A servo motor has to stand on a robot's elbow so that a technician can lift it out together with the Ø40.9 wave generator on its shaft. Please design the piece between motor and frame.

Datum: elbow axis, z = 0 at the frame's seat. The frame has a Ø42 bore there, 10 mm deep. Round it, just under the seat, lie M3 screw heads in 6 mm counterbores on Ø54, every 22.5° from 0°, with none at 0° and 180°. The frame can take M4 threads 7 mm deep between them.

The motor is 40 mm square with a Ø30 × 2.5 pilot, a 5 mm flange and four M4 screws on Ø46 at 45°. Its face belongs at z = 8, shaft down. The motor must run true to the bore; the torque is only about 1 N m. Screws must be reachable from above with the motor on. Quantity: 600 a year.

Alignment matters here, since a torque of 1 N m hardly loads the part. Spigot and motor pilot are therefore turned in one chucking from 6061, and the outline and holes are milled afterwards.

The Ø42 spigot is 6 mm long with 0.02 mm of play, and a Ø30 bore runs right through it for the pilot and shaft. The wave generator is smaller than the frame's bore, so everything leaves upward together.

The plate is 8 mm thick, as the motor's height asks. That also gives an M4 × 12 screw 7 mm of thread below the 5 mm motor flange.

The four frame screws stand at x = ±6, y = ±30.5. That is 79° round the axis, midway between the M3 heads at 67.5° and 90°. Their own heads clear the motor's side by 7 mm, so a long key reaches them from above. The outline is stretched round all eight screws with R5.5, and measures about 44 × 72 mm.

The part in build123d (millimetres):

```python
"""Elbow flange. z = 0 on the frame."""

import math
from build123d import *

FIT, LEAD_IN = 0.02, 0.5  # play of a pilot on its diameter; chamfer at its mouth
CLEAR = {2.5: 2.9, 3: 3.4, 4: 4.5, 5: 5.5, 6: 6.6, 8: 9}
MOTOR_100 = dict(side=40, flange=5, length=76, pilot=30, spigot=2.5, pcd=46, screw=4, shaft=8, reach=25, key=(3, 14), end=3)  # 40 mm servo frames have a 3 mm key
ELBOW_BORE = 42
ELBOW_FLANGE_T = 8
ELBOW_SPIGOT_L = 6
ELBOW_CORNER_R = 5.5
ELBOW_EARS = [(i * 6, j * 30.5) for i in (-1, 1) for j in (-1, 1)]


def polar(r, degrees, about=(0, 0)):
    return about[0] + r * math.cos(math.radians(degrees)), about[1] + r * math.sin(math.radians(degrees))


def ring(pcd, angles, about=(0, 0)):
    """Places on a bolt circle."""
    return [polar(pcd / 2, a, about) for a in angles]


def spaced(count, first=0):
    return [first + 360 * i / count for i in range(count)]


def turned(profile):
    """The solid of a half section, (radius, height), about Z."""
    with BuildPart() as body:
        with BuildSketch(Plane.XZ):
            Polygon(*profile, align=None)
        revolve(axis=Axis.Z)
    return body.part


class Seat(BasePartObject):
    """A flat-bottomed bore with a lead-in at its mouth."""

    def __init__(self, d, depth):
        r = d / 2
        super().__init__(turned([(0, 0), (r + LEAD_IN, 0), (r, -LEAD_IN), (r, -depth), (0, -depth)]), mode=Mode.SUBTRACT)


class Drilled(BasePartObject):
    """A plain hole from the face down, with a counterbore and a broken edge if these are given."""

    def __init__(self, d, depth, sink_d=0, sink=0, broken=0):
        mouth = [(sink_d / 2, 0), (sink_d / 2, -sink), (d / 2, -sink)] if sink else [(d / 2, 0)]
        if broken:
            mouth[:1] = [(mouth[0][0] + broken, 0), (mouth[0][0], -broken)]
        super().__init__(turned([(0, 0), *mouth, (d / 2, -depth), (0, -depth)]), mode=Mode.SUBTRACT)


def above(points, z):
    """Places on a face that looks up."""
    return [Location((x, y, z)) for x, y in points]


def arcs(points, z):
    """A flat face inside a closed chain of three-point arcs; a middle point of None gives a line."""
    at = lambda p: Vector(*tuple(p)[:2], z)
    spans = [(points[i], points[i + 1], points[(i + 2) % len(points)]) for i in range(0, len(points), 2)]
    return Face(Wire([Edge.make_line(at(a), at(b)) if m is None else Edge.make_three_point_arc(at(a), at(m), at(b)) for a, m, b in spans]))


def wrapped(circles):
    """The outline that is stretched round circles (centre, radius), which are given anticlockwise."""
    normals = [math.degrees(math.atan2(b[1] - a[1], b[0] - a[0]) - math.acos((r - s) / math.dist(a, b))) for (a, r), (b, s) in zip(circles, circles[1:] + circles[:1])]
    spans = zip(circles, normals[-1:] + normals, normals)
    return arcs([p for (centre, r), a, b in spans for p in (*ring(2 * r, (a, a + (b - a) % 360 / 2, b), centre), None)], 0)


def motor_holes(motor, about=(0, 0)):
    return ring(motor["pcd"], spaced(4, 45), about)


def elbow_flange_plan(grow):
    """Stretched round the motor's screws and its own."""
    screws = sorted(motor_holes(MOTOR_100) + ELBOW_EARS, key=lambda p: math.atan2(p[1], p[0]))
    return wrapped([(p, ELBOW_CORNER_R + grow) for p in screws])


ELBOW_SPIGOT_R = (ELBOW_BORE - FIT) / 2
ELBOW_SPIGOT = [(ELBOW_SPIGOT_R - LEAD_IN, -ELBOW_SPIGOT_L), (ELBOW_SPIGOT_R, LEAD_IN - ELBOW_SPIGOT_L), (ELBOW_SPIGOT_R, 0)]

with BuildPart() as flange:
    with BuildSketch():
        add(elbow_flange_plan(0))
    extrude(amount=ELBOW_FLANGE_T)
    with BuildSketch(Plane.XZ):
        Polygon((0, -ELBOW_SPIGOT_L), *ELBOW_SPIGOT, (0, 0), align=None)
    revolve(axis=Axis.Z)
    with Locations((0, 0, ELBOW_FLANGE_T)):
        Seat(MOTOR_100["pilot"], ELBOW_FLANGE_T + ELBOW_SPIGOT_L)
    for places, d in ((motor_holes(MOTOR_100), 4), (ELBOW_EARS, CLEAR[4])):
        with Locations(above(places, ELBOW_FLANGE_T)):
            Drilled(d, ELBOW_FLANGE_T)

result = flange.part
```
